A winch rope comes straight down the front wall of a carrier's load bay, turns under a pulley near the floor and runs to the rear. The pulley's pin is held by two identical upright plates, welded to the aluminium floor. Design the plate.

The pin's axis is 27.5 mm above the floor. The pin is 12 mm, the pulley is 32 mm wide, and the plates stand 33 mm apart. The pin's head is a block 20 mm wide that lies flat against the outside of one plate and reaches down to the floor, which keeps the pin from turning. A tube under the floor backs up the spot.

If the overload cut-out fails, the winch can pull 2 kN. The rope leaves to the rear at up to 10 degrees above the floor, so the pin is pulled up and back with 3.1 kN in all, about 50 degrees above the floor. The bay is open to rain, and cargo gets dragged about near by. We need 40 plates a year.

Each plate takes half the pull: about 1.2 kN upward and 1.0 kN to the rear, 27.5 mm above its weld.

The floor is aluminium, so the plate is too: 8 mm 5052, which welds well and keeps much of its strength beside the weld. It is laser-cut, hole included, with 12.2 mm for the 12 mm pin.

The foot is 44 mm long. The rearward pull bends it with 27 N m, which gives 10 MPa over 8 x 44 mm, and the upward pull adds 3 MPa. That is low enough to leave plenty for a poor weld or a knock from cargo.

Where the pin's head stands, the outer weld must leave out the middle 24 mm of the foot, or the pin won't seat. A 3 mm fillet along the 10 mm that remain at each end, round both ends and along the whole inner side carries the pull at about 25 MPa; soft 5052 yields at 65 MPa or more. The inner run can't be left out: the rest sits to one side of the pull, and alone would reach about 70 MPa. The pulley clears it, as only its 24 mm hubs come close to the plates, 15 mm above the floor.

Round the pin the plate has a 17 mm radius, so there are about 11 mm of metal outside the hole. Straight flanks run from the eye to the ends of the foot. The shape is the same to front and rear, so a plate fits on either side of the pulley and can't be welded in the wrong way round.

The part in build123d (millimetres):

```python
"""Sheave lug: the plate that holds the pulley's pin. The origin is on the pin's axis, y points up, and the floor is at y = -27.5."""

import math
from build123d import *

SHEAVE_W = 27.5
SHEAVE_FOOT = 22
RAM_HOLE = 12.2
RAM_LUG_T = 8
RAM_LUG_R = 17


def polar(r, degrees, about=(0, 0)):
    return about[0] + r * math.cos(math.radians(degrees)), about[1] + r * math.sin(math.radians(degrees))


def holes(spots, d):
    """Holes in the sketch that is being drawn."""
    with Locations(*spots):
        Circle(d / 2, mode=Mode.SUBTRACT)


radius = RAM_LUG_R
foot = [(-SHEAVE_FOOT, -SHEAVE_W), (SHEAVE_FOOT, -SHEAVE_W)]
bore = RAM_HOLE
t = RAM_LUG_T

flanks = [polar(radius, math.degrees(math.atan2(y, x) + way * math.acos(radius / math.hypot(x, y)))) for (x, y), way in ((foot[-1], 1), (foot[0], -1))]
angles = [math.degrees(math.atan2(y, x)) for x, y in flanks]
with BuildPart() as plate:
    with BuildSketch():
        with BuildLine():
            Polyline(flanks[1], *foot, flanks[0])
            ThreePointArc(flanks[0], polar(radius, angles[0] + (angles[1] - angles[0]) % 360 / 2), flanks[1])
        make_face()
        holes([(0, 0)], bore)
    extrude(amount=t)

result = plate.part
```
